- Carries a syringe plunger back and forth over 30 mm, pushed by a lead screw with up to 120 N.
- Datum: the plunger's axis at the front stop plate. The rear stop plate is at 80 mm and has a recess for the nut. Four M3 screw heads, 5.5 mm across, stand 3 mm out of its face, 15.5 mm to either side of the axis and 15.5 mm above and below it.
- Plunger, fully forward: 11.95 mm across, ending at 9 mm, with a horizontal 3.03 mm cross hole at 4.5 mm. It has its own guide and must not be forced sideways.
- Lead screw: 8 mm, on the same axis, coming from the rear. Its tip stays at 40 mm.
- Nut: body 10.2 mm across and 10 mm long, flange 3.5 mm thick, M3 screws 8 mm above and below the axis. It must stay fully on the screw.
- Two ground 5.95 mm rods run parallel to the axis, 19 mm to either side.
- Home sensor: when forward, a 3 mm pin must cross its beam at 5.5 mm, 12 mm to the right, seen from the rear stop plate, and 18 mm down.
- Dry surroundings, 1,500 a year.

Plunger and screw share one axis, so the screw's tip has to run inside the slider. That sets its length: 9 mm of plunger, 1 mm of gap, 30 mm of stroke and 10 mm of nut make 50 mm.

The slider rides on one rod only. Rod and screw together already stop it turning, and a second rod hole would have to match their spacing exactly. On the other side the body ends 5 mm short of the rod.

It is milled from acetal, which runs on ground steel without a bush. The nut and rod holes are made in one set-up, so they are parallel.

The plunger sits loosely in a 12.5 mm socket and is driven by a pressed-in 3 mm cross pin, on which it can shift sideways and tilt. The pin bears on 2 x 3.75 mm of acetal: 120 / (7.5 x 3) = 5.3 MPa. A hole in the underside takes the sensor's pin.

CAD program (CadQuery, mm):

```python
"""Syringe slider, fully forward.

x runs from the front stop plate to the rear one, y to the right as seen from the rear.
The plane "back" is therefore the plunger's end, and "front" is the nut's end.
"""

import cadquery as cq

PITCH = {2: 0.4, 3: 0.5, 4: 0.7, 6: 1, 8: 1.25}  # metric coarse threads
DOWEL_TIGHT = 2.98
NUT_HOLES = (-8, 8)
NUT_BORE = 10.5
PLUNGER_D = 12
PLUNGER_TAIL = 9
CROSS_PIN = 4.5
ROD_D = 6
RODS = (-19, 19)
SLIDER_L, SLIDER_Y, SLIDER_H, SLIDER_FLAG = 50, (-11, 26), 24, (5.5, 12)

back = cq.Workplane("YZ")
front = cq.Workplane("YZ", origin=(SLIDER_L, 0, 0))
side = cq.Workplane("XZ", origin=(0, SLIDER_Y[0], 0))
bottom = cq.Workplane("XY", origin=(0, 0, -SLIDER_H / 2))
nut_holes = [(0, z) for z in NUT_HOLES]

slider = (
    cq.Workplane("XY", origin=(0, SLIDER_Y[0], -SLIDER_H / 2))
    .box(SLIDER_L, SLIDER_Y[1] - SLIDER_Y[0], SLIDER_H, centered=False)
    .copyWorkplane(back)
    .circle(NUT_BORE / 2)
    .cutBlind(SLIDER_L)
    .copyWorkplane(back)
    .circle((PLUNGER_D + 0.5) / 2)
    .cutBlind(PLUNGER_TAIL + 0.5)
    .copyWorkplane(back)
    .pushPoints([(RODS[1], 0)])
    .circle(ROD_D / 2)
    .cutBlind(SLIDER_L)
    .copyWorkplane(front)
    .pushPoints(nut_holes)
    .circle(3 / 2)
    .cutBlind(-7.5)
    .copyWorkplane(front)
    .pushPoints(nut_holes)
    .circle((3 - PITCH[3]) / 2)
    .cutBlind(-(7.5 + 2 * PITCH[3]))
    .copyWorkplane(side)
    .pushPoints([(CROSS_PIN, 0)])
    .circle(DOWEL_TIGHT / 2)
    .cutBlind(-22.5)
    .copyWorkplane(bottom)
    .pushPoints([SLIDER_FLAG])
    .circle(DOWEL_TIGHT / 2)
    .cutBlind(9)
)

result = slider
```
